This part lines the trough in a robot's base into which its leg folds, and keeps dirt and fingers off the electrics below. Datum: floor level at the middle of the base, x forward, y left, in mm.

- Leg: ankle axis at x 105, z 170. The shin has a 72 radius and leans back up to 62 degrees; the folded thigh is 227 wide.
- Two fixed ankle cheeks pass through, 136 long about x 105, from 88 to 103.9 either side of the middle.
- A loom comes up past z 87 at x 66, y -115 to -131.
- Axle beams: tops at z 190.7, M3 threads at x ±230, y ±70.
- Deck above: 8 mm bosses with M3 threads, ending at z 337 (x -110, y ±159) and z 307 (x 180, y ±159).
- Deck and rear shell, 3.5 thick, form a dome of radius 1100 with its top at x -80, z 364. Round the trough it dips to z 265 in front and about z 280 behind. The liner's walls end at its underside.
- Electrical units and cables below reach about z 190 in front and behind, and z 81 under the ankle.
- 1,000 a year.

The floor needs two levels. In front and behind, a shelf at z 200 stays above the cables. Under the ankle it drops to z 88, which leaves 10 mm below the shin's barrel. The slope between them runs from x -120 to x 26 and clears the shin by about 8 mm when it leans fully back.

I mould it in PC-ABS with 3.5 mm walls, because one shot gives the stepped floor, the feet and the ears. The side walls lean outward by about 3.5 degrees, so they release from the core and still leave over 30 mm beside the thigh.

Two slots of 138 x 17.9 mm pass the cheeks with 1 mm all round, and a third opening of 28 x 22 mm passes the loom, which climbs forward through it from about x 55 to 74. An opening 56 mm long would leave about 20 mm free in front of the loom, enough for a finger; this one leaves less than 8 mm anywhere round it. Dirt would still fall through that gap, so I have a slit rubber sheet of 44 x 27 mm, 1.5 mm thick, glued over the opening from above. Its slit starts at the edge beside the cheek, so the sheet slides on round the loom. Four feet reach down to the axle beams and hold sunk screw heads. Near the top, four ears take the deck's bosses in sockets with 4 mm of floor, so deck and liner can be screwed together before they go on the base.

CAD program (build123d, mm):

```python
"""Well liner."""

import math
from dataclasses import dataclass, replace
from functools import cache
from build123d import *

X, Y, Z = Vector(1, 0, 0), Vector(0, 1, 0), Vector(0, 0, 1)
BOTH = (1, -1)
FAR = 900  # beyond every piece
WHEEL_X = 230
ANKLE_AT = (105, 0, 170)
T13 = 12.7
T16 = 15.88
BASE_WALL = 3.5
WELL_FLOOR, WELL_PLAY, WELL_WALL = {2: 1.2, 3: 2}, 1.1, 1.7  # screw wells of the covers
PITCH = {2: 0.4, 2.5: 0.45, 3: 0.5, 4: 0.7, 5: 0.8, 6: 1, 8: 1.25, 10: 1.5}
CLEAR = {2: 2.4, 2.5: 2.9, 3: 3.4, 4: 4.5, 5: 5.5, 6: 6.6, 8: 9, 10: 11}  # ISO 273
HEAD = {2: 3.8, 2.5: 4.5, 3: 5.5, 4: 7, 5: 8.5, 6: 10, 8: 13, 10: 16}  # ISO 4762


def outline(*corners):
    """A face through corners (u, v), or (u, v, radius) where the corner is rounded."""
    points, runs = [Vector(*c[:2]) for c in corners], []
    for k, (corner, p) in enumerate(zip(corners, points)):
        if len(corner) == 2:
            runs.append((p, None, p))
            continue
        a, b = (points[k - 1] - p).normalized(), (points[(k + 1) % len(points)] - p).normalized()
        half, r = math.acos(a.dot(b)) / 2, corner[2]
        leg = r / math.tan(half)
        runs.append((p + a * leg, p + (a + b).normalized() * (r / math.sin(half) - r), p + b * leg))
    return closed(runs)


def closed(runs):
    """A face from arcs (start, middle, end), joined by lines."""
    edges = []
    for (first, middle, last), (following, _, _) in zip(runs, runs[1:] + runs[:1]):
        if middle is not None:
            edges.append(Edge.make_three_point_arc(first, middle, last))
        if (following - last).length > 1e-6:
            edges.append(Edge.make_line(last, following))
    return Face(Wire(edges))


def symmetric(*corners):
    """An outline from its half at u > 0."""
    return outline(*corners, *((-c[0], *c[1:]) for c in reversed(corners)))


def oblong(u, v, wide, high, r=None):
    """A rectangle about (u, v) with corners of radius r; without r its ends are round."""
    radius = (min(wide, high) / 2,) if r is None else (r,) if r else ()
    return outline(*((u + a * wide / 2, v + b * high / 2, *radius) for a, b in ((1, -1), (1, 1), (-1, 1), (-1, -1))))


def on(axis, at, face):
    """The face laid across an axis: (u, v) is (y, z) across x, (x, z) across y and (x, y) across z."""
    return {"x": Plane.YZ.offset(at), "y": Plane.XZ.offset(-at), "z": Plane.XY.offset(at)}[axis] * face


def prism(face, axis, a=-FAR, b=FAR):
    return Solid.extrude(on(axis, a, face), {"x": X, "y": Y, "z": Z}[axis] * (b - a))


def flared(face, axis, a, b, ratio):
    """The face at a, scaled about its middle by ratio at b: draft on a window of any outline."""
    near, far = (on(axis, at, face) for at in (a, b))
    far = far.scale(ratio)
    far = Pos(on(axis, b, face).center() - far.center()) * far
    return Solid.make_loft([near.outer_wire(), far.outer_wire()], ruled=True)


def rod(at, way, d, length, draft=0):
    """A cylinder from a point; with draft, a cone that widens on its way."""
    plane = Plane(Vector(at), z_dir=way)
    if draft:
        return Solid.make_cone(d / 2, d / 2 + length * math.tan(math.radians(draft)), length, plane)
    return Solid.make_cylinder(d / 2, length, plane)


def block(x=(-FAR, FAR), y=(-FAR, FAR), z=(-FAR, FAR)):
    return Solid.make_box(*(abs(b - a) for a, b in (x, y, z)), Plane((min(x), min(y), min(z))))


def point(place, p):
    return (place * Pos(Vector(p))).position


def direction(place, v):
    return point(place, v) - place.position


def pad(face, axis, a, b, mode=Mode.ADD):
    """Extrudes a sketch from a to b along an axis."""
    extrude(on(axis, min(a, b), face), abs(b - a), dir={"x": X, "y": Y, "z": Z}[axis], mode=mode)


def pocket(face, axis, a=-FAR, b=FAR):
    pad(face, axis, a, b, Mode.SUBTRACT)


def keep(solid):
    add(solid, mode=Mode.INTERSECT)


@dataclass(frozen=True)
class Screws:
    """Cap screws that bear at the points `at`, `sink` under the surface, and pass through `grip` along `way`."""

    d: float
    length: float
    grip: float
    way: Vector
    at: tuple
    sink: float = 0

    def moved(self, place):
        return replace(self, way=direction(place, self.way), at=tuple(point(place, p) for p in self.at))

    def threads(self):
        """The tapped holes that take them in a bought unit."""
        return [female(self.d, p + self.way * self.grip, p + self.way * (self.length + 1)) for p in self.at]


def wells(way, at, length=8, through=0, d=3):
    """Screws in a cover's wells, whose feet stand on the points `at`."""
    return Screws(d, length, WELL_FLOOR[d] + through, way, tuple(Vector(p) - way * WELL_FLOOR[d] for p in at))


def female(d, a, b):
    return {"male": False, "d": d, "pitch": PITCH[d], "from": list(a), "to": list(b)}


def moulding(outside, rooms, pull, parting, screwed=None, inserts=None, slides=()):
    """A moulded cover: its outer form above the parting, less the rooms that the core forms.

    screwed: screws that lie in wells of the cover. inserts: screws that come from within, into brass inserts.
    """
    bosses, bores = [], []
    for p in screwed.at if screwed else ():
        floor, bore = WELL_FLOOR[screwed.d], HEAD[screwed.d] + WELL_PLAY
        bosses.append(rod(p - pull * floor, pull, bore + 2 * WELL_WALL, 90, draft=1))
        bores.append(rod(p, pull, bore, 90, draft=1).fuse(rod(p, -pull, CLEAR[screwed.d], floor + 1)))
    if bosses:
        rooms, outside = [room.cut(*bosses) for room in rooms], outside.cut(*bores)
    for p in inserts.at if inserts else ():
        foot = p + pull * inserts.grip
        rooms = [rooms[0].cut(rod(foot, pull, 8, 60, draft=0.7).cut(rod(foot, pull, 4, 3), rod(foot + pull * 3, pull, 4, 60, draft=-0.7))), *rooms[1:]]
    below = Plane(pull * parting, z_dir=pull).location * block(z=(-FAR, 0))
    with BuildPart() as cover:
        add(outside, clean=False)
        for steel in (below, *rooms[::-1], *slides):
            add(steel, mode=Mode.SUBTRACT, clean=False)
    cover.part.mould = {"outside": outside, "rooms": [below, *rooms], "pull": pull, "slides": slides}
    return cover.part


BEAM_Z = 178
BEAM_TOP = BEAM_Z + T13
BEAMS = [Pos(WHEEL_X, 0, 0), Pos(-WHEEL_X, 0, 0) * Rot(0, 0, 180)]
LEG_Y = 88  # inner faces of the ankle cheeks
DECK_R, DECK_X, DECK_TOP = 1100, -80, 364  # the deck is a shallow dome
LINER_FLOOR, LINER_SHELF, LOOM_SLOT = 88, 200, (64, -122, 28, 22)  # too short for a finger beside the loom; a slit rubber sheet on top keeps dirt out
LINER_WELLS = wells(-Z, [(0, y, BEAM_TOP) for y in (-70, 70)])
DECK_INSERTS = Screws(3, 8, 4, Z, tuple(Vector(x, y, z) for x, z in ((-110, 333), (180, 303)) for y in (-159, 159)))


def together(*patterns):
    return replace(patterns[0], at=tuple(p for s in patterns for p in s.at))


@cache
def deck_dome(wall=0):
    arc = [Vector(0, 0, DECK_R - wall).rotate(Axis.X, a) for a in (-20, 0, 20)]
    rib = Face(Wire([Edge.make_three_point_arc(*arc), *Wire.make_polygon([arc[2], arc[2] - Z * 330, arc[0] - Z * 330, arc[0]], False).edges()]))
    dome = Pos(DECK_X, 0, DECK_TOP - DECK_R) * Solid.revolve(Rot(0, -40, 0) * rib, 80, Axis.Y)
    front = symmetric((92 + wall / 2, 265 - wall, 30 + wall), (170 + wall / 2, 345 - wall))
    rear = symmetric((112 + wall / 2, 281 - wall, 20 + wall), (160 + wall / 2, 350 - wall))
    return dome.cut(prism(front, "x", 200, FAR), flared(rear, "x", -270, -420, 1.06))


@cache
def leg_well(grow=0):
    def plan(g):
        return outline(*((x, s * (152 + g), r + g) for x, r, s in ((314 + g, 125, -1), (314 + g, 125, 1), (-350 - g, 60, 1), (-350 - g, 60, -1))))

    return Solid.make_loft([on("z", z, plan(grow + g)).outer_wire() for z, g in ((70, -17), (400, 3))], ruled=True)


def floor(w):
    shelf, low = LINER_SHELF - w, LINER_FLOOR - w
    line = ((-400, shelf), (-120 - w / 3, shelf, 30 - w), (26 - w / 3, low, 8 + w), (181 + w, low, 4 + w), (187 + w, shelf, 10 - w), (400, shelf))
    return prism(outline(*line, (400, 420), (-400, 420)), "y")

with BuildPart() as form:
    add(leg_well(BASE_WALL))
    keep(floor(BASE_WALL))
    for s in BOTH:
        pocket(oblong(ANKLE_AT[0], s * (LEG_Y + T16 / 2), 138, T16 + 2, 1), "z")
    pocket(oblong(*LOOM_SLOT), "z")
rooms = [leg_well() & floor(0), block((-420, 400), (-300, 300), (230, FAR)).cut(deck_dome(BASE_WALL))]
fixed = together(*(LINER_WELLS.moved(b) for b in BEAMS))
feet = [rod(p - Z * WELL_FLOOR[3], Z, 13, 8, draft=3) for p in fixed.at]
outside = form.part.fuse(*feet).cut(*(rod(p + Z, -Z, CLEAR[3], 5) for p in fixed.at))
rooms[0] = rooms[0].fuse(*(rod(p, Z, 8, 20, draft=3) for p in fixed.at))
ears = DECK_INSERTS.at  # they take the bosses of the deck
outside = outside.fuse(*(rod(p, Z, 17, 30, draft=3) for p in ears)).cut(*(rod(p - Z, Z, CLEAR[3], 6) for p in ears))
rooms += [rod(p + Z * DECK_INSERTS.grip, Z, 10, 30, draft=3) for p in ears]

result = moulding(outside, rooms, -Z, -380)
```
